Control panel for the front of a tape-guided vehicle, lying flat at 300 mm above the floor. 200 a year.

Datum: the centre line and the outer end face; "in" means from that face.
- Outline: 500 wide, outer corners of radius 55 like the cover below. The posts' faces are 120 in.
- An upright skirt of 1.5 mm sheet stands under the end and sides, and an upright wall under the inner edge.
- Emergency stop, 16 mm thread: centre, 52 in.
- Three 22 mm buttons: 50 in, at 83, 133 and 183 on one side.
- One 22 mm switch: 50 in, at 78 on the other side; beyond it a snap-in meter, body 39 x 71 with the long side across, 48 in at 158.
- Rubber ridges, M4 screws from below: 98.5 in, at 53 and 193 both sides.
- Sliding deck tab, two M4 threads: 107 in, 12 either side.

A palm may strike the stop with 200 N. Hands and sleeves brush the edges.

The panel is a flat plate full of holes, so it is laser cut in one pass from 2 mm DC01. It is held up all round by the skirt and the inner wall, and needs no folds of its own to take a struck stop button. It is welded to both and powder coated with them.

It is 119.5 mm deep, which leaves a 0.5 mm seam to the posts. The top edge is rounded by 1.5 mm, because people lean over it.

The holes follow the fittings with a little play: 22.3 for the buttons and switch, 16.2 for the stop, 39.4 x 71.4 for the meter. The ridge screws pass through 4.5 mm holes. The tab needs threads, which 2 mm sheet cannot give well, so its two holes are 5.4 mm for pressed-in M4 nuts.

The part in CadQuery (millimetres):

```python
"""Front cap top.

X runs outward from the vehicle's middle, so the outer end face is at X = 350; Y is from the centre line, and Z is up from the floor.
"""

import cadquery as cq

LENGTH, WIDTH, HEIGHT, CORNER = 700, 500, 300, 55
SHEET = 2
GAP = 0.5
POST, POST_X = 40, 210
NOSE_X = LENGTH / 2
END_X = POST_X + POST / 2
CLEAR = {3: 3.4, 4: 4.5, 5: 5.5, 6: 6.6, 8: 9}  # ISO 273 clearance holes
CLINCH = {3: 4.2, 4: 5.4, 5: 6.4}  # holes for self-clinching nuts and standoffs
CAP_EDGE = 1.5
CONTROL_X = 300
STOP_X = 298
BUTTON_YS = (83, 133, 183)
POWER_Y = -78
METER_AT = (302, -158)
METER_BODY = (39, 71)
RIDGE_X = 251.5
RIDGE_Y = 123
RIDGE_SCREWS = 140
TAB_SCREW_X = 243
TAB_SCREWS = 24


def pairs(y):
    return (-y, y)


def grid(dx, dy, x=0, y=0):
    """The corners of a rectangle of holes, or its two ends."""
    return sorted({(x + i * dx / 2, y + j * dy / 2) for i in (-1, 1) for j in (-1, 1)})


RIDGE_HOLES = [p for y in pairs(RIDGE_Y) for p in grid(0, RIDGE_SCREWS, RIDGE_X, y)]
TAB_HOLES = grid(0, TAB_SCREWS, TAB_SCREW_X)
fittings = [(POWER_Y, 22.3)]
meter = True

top = (
    cq.Workplane("XY", origin=((END_X + GAP + NOSE_X) / 2, 0, HEIGHT - SHEET))
    .rect(NOSE_X - END_X - GAP, WIDTH)
    .extrude(SHEET)
    .edges("|Z and >X")
    .fillet(CORNER)
    .edges("|Z and <X")
    .fillet(2)
    .faces(">Z")
    .edges()
    .fillet(CAP_EDGE)
)
top = (
    top.copyWorkplane(cq.Workplane("XY", origin=(0, 0, HEIGHT)))
    .pushPoints([(CONTROL_X, y) for y in BUTTON_YS])
    .hole(22.3)  # 22 mm panel buttons
    .pushPoints([(STOP_X, 0)])
    .hole(16.2)  # 16 mm emergency stop
    .pushPoints(RIDGE_HOLES)
    .hole(CLEAR[4])
    .pushPoints(TAB_HOLES)
    .hole(CLINCH[4])
)
for y, d in fittings:
    top = top.pushPoints([(CONTROL_X, y)]).hole(d)
if meter:
    top = top.cut(
        cq.Workplane("XY", origin=(*METER_AT, HEIGHT)).box(
            METER_BODY[0] + 0.4, METER_BODY[1] + 0.4, 4 * SHEET
        )
    )

result = top
```
